A carburetor's inlet valve needs a needle that a float arm presses shut, lets the fuel lift by 0.93 mm, and pulls free if it sticks. Measured upward from the rim of the seat's 3.2 mm orifice, a 4.6 mm guide bore ends at 9 mm, and the underside of the arm's fork, 0.6 mm thick with a 2.2 mm slot, stands at 14.4 mm when the valve is shut. A fluorocarbon rubber tip, a blunt 90° cone 4 mm across and 2.6 mm long, will be moulded on the lower end and reaches 1.1 mm below the rim; petrol at 48 kPa pushes up on it, and 300,000 needles are needed a year.

The load is small: 8.04 mm² × 0.048 MPa = 0.39 N. What counts is that the needle slides freely in petrol and stays in line. Brass C360 does not rust and turns quickly on a bar automatic.

The body is 4.4 mm across, which leaves 0.1 mm a side in the guide, and it narrows to 4 mm to meet the rubber tip. Below that a spigot 1.8 mm across and 1.2 mm long gives the rubber something to grip and bond to.

The arm presses on a 3 mm shoulder 15.5 mm above the tip's end: 14.4 mm plus the 1.1 mm that the tip sinks. Above it a neck 2 mm across and 1.3 mm long takes the fork with 0.7 mm of play, so that the arm can tilt. The 3.8 mm head overhangs the slot, and so the falling float pulls a sticking needle off its seat.

CAD program (CadQuery, mm):

```python
"""Float needle. Z = 0 is the end of the rubber tip, 1.1 mm below the orifice's rim when the valve is shut.

SEAT_Z and ARM_Z are heights in the carburetor; ORIFICE_Z is the rim's height above SEAT_Z.
"""

import cadquery as cq

SEAT_Z = 90
ARM_Z = 105.4

ORIFICE_D = 3.2
ORIFICE_Z = 1
TIP = [(0, 0), (0.5, 0), (2, 1.5), (2, 2.6), (0, 2.6)]  # a 90 degree cone
TIP_L, TIP_SINK = TIP[-1][1], ORIFICE_D / 2 - TIP[1][0]
NEEDLE_L = ARM_Z - SEAT_Z - ORIFICE_Z + TIP_SINK
NECK_L = 1.3
NEEDLE = [(0, 1.4), (0.9, 1.4), (0.9, TIP_L), (2, TIP_L), (2.2, 5), (2.2, NEEDLE_L - 1), (1.5, NEEDLE_L - 1), (1.5, NEEDLE_L), (1, NEEDLE_L),
          (1, NEEDLE_L + NECK_L), (1.9, NEEDLE_L + NECK_L), (1.9, NEEDLE_L + NECK_L + 1), (0, NEEDLE_L + NECK_L + 1)]

result = cq.Workplane("XZ").polyline(NEEDLE).close().revolve(360, (0, 0, 0), (0, 1, 0))
```
